Design the hand toggle of an 18 mm wide, 40 A circuit breaker: it swings 96° between off and on, must survive 30 N at its tip against either stop, and is needed 2,000,000 times a year. It turns in a warm round chamber, 13.2 across and 15 between side walls, on a 4 mm axle that rises 10 from the first wall and tapers to 3.8, and on a 4.3 stub that comes 4.8 down from the second; the lever leaves through a slot 8.4 wide whose flanks are the stops. A 1.6 mm wire link enters parallel to the axle from the second wall's side, 4.7 from the axis and 79° ahead of the lever in the ON direction, and loads it with 19 N, while a return spring of 7 mm inside diameter lies in the first 2.9 above the first wall and pushes with its upper leg 5.3 from the axis, 132° behind the lever; its lower leg bears on a 2 mm peg that rises 6.6 from the first wall, 7.6 from the axis and, with the lever at off, 173° ahead of it.

Thumb load and link load both pass through this one small lever, so it is injection-moulded in flame-retardant polyamide with 30% glass.

An 11 mm drum, 9 long, runs on the axle and stub. The lever's neck is 8 wide, to pass the 8.4 slot, and 2.6 thick, about 2.5 on average after draft. With 30 N at the tip, 7.9 beyond the drum, it sees 30 × 7.9 / (8 × 2.5² / 6) ≈ 28 MPa, low for this material. Outside the case the grip widens to 16, which stays within the 18 mm module.

The link sits in a blind 1.7 hole, 6 deep. The boss round it reaches 6.45 from the axis and still clears the chamber's 6.6.

Below the drum a 6.2 hub centres the return spring and a 1.6 peg takes its upper leg. A second, thinner peg keeps the spring wound until the toggle is in the case. Two curved pockets core the drum to walls of about 1 mm.

The part in build123d (millimetres):

```python
"""Toggle, switched off; ON is clockwise seen from +z. Its axis is x = y = 0, and the first wall's inner face is at z = WALL."""

from math import atan2, degrees
from build123d import *

WIDTH = 18
WALL = 1.5
DRAFT = 0.5
PLAY = 0.2
AXLE_TOP = 11.5


def polar(radius, angle):
    return Vector(radius, 0).rotate(Axis.Z, angle)


def bearing(vector):
    return degrees(atan2(vector.Y, vector.X))


SWING = 96
DRUM_R = 5.5
NECK = 2.6
AXLE_D = 4
LEVER_OFF = 180 + SWING / 2
CRANK = polar(4.7, 149)
TOGGLE_PEG = polar(5.3, 0)
TOGGLE_PARK = polar(4.8, 20)
PARK_D = 1.2
DRUM_Z = (5, 14)
LINK_BORE = 1.7


def disc(centre, diameter):
    with BuildSketch() as sketch, Locations(centre):
        Circle(diameter / 2)
    return sketch.sketch


def bar(start, end, width):
    run = Vector(end) - Vector(start)
    with BuildSketch() as sketch, Locations(Vector(start) + run / 2):
        SlotCenterToCenter(run.length, width, bearing(run))
    return sketch.sketch


def sector(inner, outer, start, end):
    with BuildSketch() as sketch:
        with BuildLine():
            CenterArc((0, 0), (inner + outer) / 2, start, end - start)
        trace(line_width=outer - inner)
    return sketch.sketch


def prism(face, root, tip, taper=DRAFT):
    """A face extruded from one height to another, narrowing by the draft."""
    plane = Plane((0, 0, root), z_dir=(0, 0, tip - root))
    with BuildPart() as part:
        with BuildSketch(Plane.XY.offset(root)):
            add(face)
        extrude(amount=abs(tip - root), dir=plane.z_dir)
        if taper:
            draft([f for f in part.faces() if abs(f.normal_at().Z) < 0.5], plane, taper)
    return part.part


def socket(axle):
    """The bore that runs on the first wall's drafted axle."""
    return prism(disc((0, 0), axle + PLAY), WALL, AXLE_TOP)


low, top = DRUM_Z
grip = bar(polar(10, LEVER_OFF), polar(11.6, LEVER_OFF), 3.6)
flutes = [Rot(Z=LEVER_OFF) * disc((x, y), 0.7) for x in (10.2, 11.4) for y in (-1.9, 1.9)]
with BuildPart() as part:
    add(prism(disc((0, 0), 2 * DRUM_R) + disc(CRANK, 3.5) + disc(TOGGLE_PEG, 1.6) + disc(polar(5.3, 290), 1.6), low, top))
    add(prism(bar(polar(5, LEVER_OFF), polar(10, LEVER_OFF), NECK), low, WIDTH - low))
    for face, tip in ((grip, WIDTH - 1), (grip, 1), (disc((0, 0), 6.2), WALL + 0.1), (disc(TOGGLE_PEG, 1.6), 3)):
        add(prism(face, low, tip))
    add(prism(disc(TOGGLE_PARK, PARK_D), low, WALL + 0.1))  # keeps the spring wound until the first wall's peg takes its lower leg
    add(prism(disc((0, 0), 6.2), top, top + 0.5))
    add([socket(AXLE_D), prism(disc((0, 0), AXLE_D + 0.5), top + 0.5, AXLE_TOP)], mode=Mode.SUBTRACT)
    for start, end in ((175, 305), (335, 470)):
        add(prism(sector(3.2, 4.4, start, end), top, low + 2.5), mode=Mode.SUBTRACT)
    add(prism(disc(CRANK, LINK_BORE), top, 8, 0), mode=Mode.SUBTRACT)
    for root, tip in ((WIDTH - 1, 11), (1, 4.5)):
        add(prism(disc(polar(11.4, LEVER_OFF), 1.6), root, tip), mode=Mode.SUBTRACT)  # for a tie bar or a locking clip
        add([prism(flute, root, low) for flute in flutes], mode=Mode.SUBTRACT)

result = part.part
```
